On one side of a robot's shoulder, a servo motor drives a large gearbox directly. This plate joins the two and closes the gearbox's grease room. Datum: the outer face of the gearbox's flange, on its axis, outward positive, in mm.

- Gearbox: flange 396 across; pilot 352, standing out 6, with an O-ring round it; input shaft, 60 across, ends at 27. Sixteen M12 screws on a 374 circle pass through plate and flange, at about 70 kN each.
- Motor: 180 square, 43 kg, 282 long; pilot 114.3 x 5; an O-ring in the flange's face, in a groove from 125 to 133.4 across; four M12 screws on a 200 circle; shaft 79 long, which must enter the gearbox's input.
- A cover ring surrounds the plate, with a hole of 286.6 between 27.5 and 31.5.
- Grease must be filled and vented from outside.
- Motor torque: 140 N m peak.
- Build rate: 300 a year, one per arm; IP54.

The motor's seat lies at 35 mm. Its pilot then ends at 30, which is 3 mm clear of the gearbox's input, and its shaft reaches 71 mm into that input.

The screws decide the material. 70 kN under an M12 head of 18 mm, round a 13.5 mm hole, is about 630 MPa, well beyond cast aluminium. I use ductile iron of grade 600-3, which bears about 900 MPa; the soft grade 400-15 bears only about 600. It is sand-cast as a round blank and turned.

The rim is 15 mm thick, so the 12 mm heads end at 27, just under the cover ring. Inside them a boss of 286 mm passes through the ring's hole. It rises to 41, and a pocket 185 mm square is milled 6 mm into it for the motor's flange.

On the back, a recess of 352 x 6.5 mm centres the plate on the gearbox's pilot and leaves 0.5 mm at its end, so the flange seats first. The gearbox's O-ring seals on the wall of this recess, and the motor's on the floor of the pocket. Two M8 holes through the boss take the grease nipple and the vent plug.

The part in CadQuery (millimetres):

```python
"""Shoulder plate."""

from math import radians, tan
import cadquery as cq

PITCH = {12: 1.75}
TAP_DRILL = {12: 10.2}
CLEARANCE = {12: 13.5}

MOTOR_PILOT, MOTOR_BOLT_CIRCLE = 114.3, 200
REDUCER_BODY, REDUCER_FLANGE, REDUCER_BOLT_CIRCLE = 352, 396, 374

PLATE_RIM, PLATE_SEAT, PLATE_RECESS, PLATE_PORTS = 15, 35, 6.5, [(-50, -112), (-112, 50)]  # grease goes in at the first and out at the second
PLATE_TOP = PLATE_SEAT + 6
BOSS = 286
EDGE = 1

# the turned plate
flange, boss, recess, pilot = REDUCER_FLANGE / 2, BOSS / 2, REDUCER_BODY / 2, MOTOR_PILOT / 2
plate = (
    cq.Workplane("XZ")
    .polyline([
        (flange - EDGE, 0),
        (flange, EDGE),
        (flange, PLATE_RIM - EDGE),
        (flange - EDGE, PLATE_RIM),
        (boss, PLATE_RIM),
        (boss, PLATE_TOP - EDGE),
        (boss - EDGE, PLATE_TOP),
        (pilot, PLATE_TOP),
        (pilot, PLATE_RECESS + EDGE),
        (pilot + EDGE, PLATE_RECESS),
        (recess, PLATE_RECESS),
        (recess, EDGE),
        (recess + EDGE, 0),
    ])
    .close()
    .revolve(360, (0, 0), (0, 1))
)

# the milled pocket for the motor's flange
pocket = (
    cq.Workplane("XY", origin=(0, 0, PLATE_SEAT))
    .box(185, 185, PLATE_TOP - PLATE_SEAT, centered=(True, True, False))
    .edges("|Z")
    .fillet(8.5)
)
plate = plate.cut(pocket)

# tapped holes for the motor, M12 and 20 deep
drill, thread = TAP_DRILL[12] / 2, 12 / 2
drill_end = PLATE_SEAT - 20 - 2 * PITCH[12]
tapped = (
    cq.Workplane("XZ")
    .polyline([
        (0, drill_end - drill / tan(radians(59))),
        (drill, drill_end),
        (drill, PLATE_SEAT - 20),
        (thread, PLATE_SEAT - 20),
        (thread, PLATE_SEAT + 0.1),
        (0, PLATE_SEAT + 0.1),
    ])
    .close()
    .revolve(360, (0, 0), (0, 1))
    .translate((MOTOR_BOLT_CIRCLE / 2, 0, 0))
)
for k in range(4):
    plate = plate.cut(tapped.rotate((0, 0, 0), (0, 0, 1), 45 + 90 * k))

# clearance holes for the reducer's case
plate = (
    plate.copyWorkplane(cq.Workplane("XY", origin=(0, 0, PLATE_RIM)))
    .polarArray(REDUCER_BOLT_CIRCLE / 2, 11.25, 360, 16)
    .hole(CLEARANCE[12])
)

# grease ports, M8 through to the recess
plate = (
    plate.copyWorkplane(cq.Workplane("XY", origin=(0, 0, PLATE_TOP)))
    .pushPoints(PLATE_PORTS)
    .hole(8, 38)
)

result = plate
```
